Three photoelectric fork sensors report where a vertical slide stands, and this flag on the slide interrupts their light. It mounts on the slide's flat side, at two M3 threads 13 mm apart along the travel. Measured from that face and the screws' axis, the forks' slots are 5 mm wide and centred 16.7 mm out; they open 10 mm behind the axis and are 9 mm deep. The tool face lies 4 mm ahead of the axis, and nothing may stand in front of it. The stroke is 250 mm, and the two end forks, 274 mm apart, are placed evenly about it: each must go dark 1 mm past the stroke. Speed is 250 mm/s, in dry air with some dust. 120 flags a year.

The blade's width along the travel follows from the forks: 274 − 250 − 2 × 1 = 22 mm. Centred on the screws, it darkens each end fork 1 mm past the stroke.

The flag is laser cut from 1 mm stainless 304 and bent twice. It weighs a few grams and needs no paint that could chip into the sensors. In a 5 mm slot, 1 mm of sheet leaves 2 mm on each side for the bends' tolerance.

The tab against the slide ends flush with the tool face. The first bend, 7.5 mm behind the screws, turns the sheet outward and passes 2.5 mm in front of the forks. The second turns it back into the slots, where it ends 17 mm behind the screws. That is 7 mm into the slot and 2 mm short of its floor. Two 3.4 mm holes take the screws.

CAD program (CadQuery, mm):

```python
"""Z flag, drawn lying down: x = 0 on the slide's side, y along the vertical travel, z = 0 on the screws' axis and +z toward the tool face."""

import cadquery as cq

CLEAR = {2.5: 2.9, 3: 3.4, 4: 4.5, 5: 5.5, 6: 6.6}
SENSOR_RAIL_H = 10
SENSOR_H = 13.4
FLAG_T = 1
FLAG_BACK = (4, -7.5)
SLOT_OUT = SENSOR_RAIL_H + SENSOR_H / 2
HOLES, DROP = 13, 17
START, END, REACH = -11, 11, SLOT_OUT  # the blade: from, to, reach

top, knee = FLAG_BACK
blade = REACH - FLAG_T / 2


def bends(*points):
    """The edges along y nearest to two points of the section."""
    a, b = (cq.selectors.NearestToPointSelector((x, (START + END) / 2, z)) for x, z in points)
    return a + b


# A sheet with two square bends of inner radius FLAG_T
part = (
    cq.Workplane("XZ", origin=(0, END, 0))
    .polyline([
        (0, top),
        (0, knee),
        (blade, knee),
        (blade, -DROP),
        (blade + FLAG_T, -DROP),
        (blade + FLAG_T, knee + FLAG_T),
        (FLAG_T, knee + FLAG_T),
        (FLAG_T, top),
    ])
    .close()
    .extrude(END - START)
)
part = part.edges("|Y").edges(bends((FLAG_T, knee + FLAG_T), (blade, knee))).fillet(FLAG_T)
part = part.edges("|Y").edges(bends((0, knee), (blade + FLAG_T, knee + FLAG_T))).fillet(2 * FLAG_T)

result = (
    part.copyWorkplane(cq.Workplane("YZ", origin=(FLAG_T, 0, 0)))
    .pushPoints([(-HOLES / 2, 0), (HOLES / 2, 0)])
    .hole(CLEAR[3], FLAG_T)
)
```
